An air cylinder presses a rubber roller on carbon tape, so that a driven roller opposite can feed it. This part joins cylinder and roller. Datum: the roller's axis.

- Roller: 40 mm across, on a fixed axle 52 mm long with an M5 thread in each end.
- Cylinder: a flat plate, 56 × 24 mm, its face 45.8 mm from the datum. M5 threads lie 14 mm either side of its centre, in line with the axle. They can be reached only from the roller's side.
- Tape: passes 19.5 mm from the datum, on the side away from the cylinder.
- Side plates of the head stand 80 mm apart, centred on the roller.
- Force: 380 N, straight toward the tape.
- The roller must stay parallel to the tape.
- 30 a year.

A U-shaped fork holds the axle at both ends, so 380 N can't tip the roller. It is milled from a 6061-T6 block, as one piece without joints that could shift.

The cheeks stand 52 mm apart, the axle's own length, and M5 screws from outside clamp them on its ends. Each cheek is 8 mm thick and 24 mm deep and takes 190 N, about 1 MPa, so stiffness is ample. The fork is 68 mm wide, which leaves 6 mm to each side plate; the screw heads take 5 mm of that.

The web runs from 34 to 45.8 mm. Its back lies flat on the cylinder's plate, and two M5 screws go through it from the roller's side. Their 5 mm heads still clear the roller by 9 mm.

The cheeks end 11 mm past the axis, which keeps them 8.5 mm off the tape. The inner corners have a 5.5 mm radius, for strength and for the cutter.

CAD program (FreeCAD, mm):

```python
"""Pinch fork."""

import FreeCAD as App
import Part
from FreeCAD import Vector

CLEARANCE = {3: 3.4, 4: 4.5, 5: 5.5, 6: 6.6, 8: 9, 10: 11, 12: 13.5, 16: 17.5, 24: 26}

FORK_GAP = 52
FORK_CHEEK = 8
FORK_WEB = (34, 45.8)
PINCH_FORK_SCREWS = [Vector(FORK_WEB[1], y, 0) for y in (-14, 14)]


def cleared(body, places, direction, m, depth):
    """Clearance holes for screws."""
    holes = [Part.makeCylinder(CLEARANCE[m] / 2, depth, place, direction) for place in places]
    return body.cut(holes)


def small_fork(low, high):
    """The roller's axle lies along y, the web toward +x."""
    half, out, (web, back) = FORK_GAP / 2, FORK_GAP / 2 + FORK_CHEEK, FORK_WEB
    body = Part.makeBox(back + 11, 2 * out, high - low, Vector(-11, -out, low))
    gap = Part.makeBox(web + 12, 2 * half, high - low + 2, Vector(-12, -half, low - 1))
    body = body.cut(gap)
    for x, y, radius in ((-11, out, 3), (web, half, 5.5), (back, out, 4)):
        corners = [
            e for e in body.Edges
            if abs(e.CenterOfMass.x - x) < 1e-3 and abs(abs(e.CenterOfMass.y) - y) < 1e-3
        ]
        body = body.makeFillet(radius, corners)
    return cleared(body, [Vector(0, out, 0)], Vector(0, -1, 0), 5, 2 * out)


fork = small_fork(-12, 12)
fork = cleared(fork, PINCH_FORK_SCREWS, Vector(-1, 0, 0), 5, 12)

result = fork
Part.show(result)
```
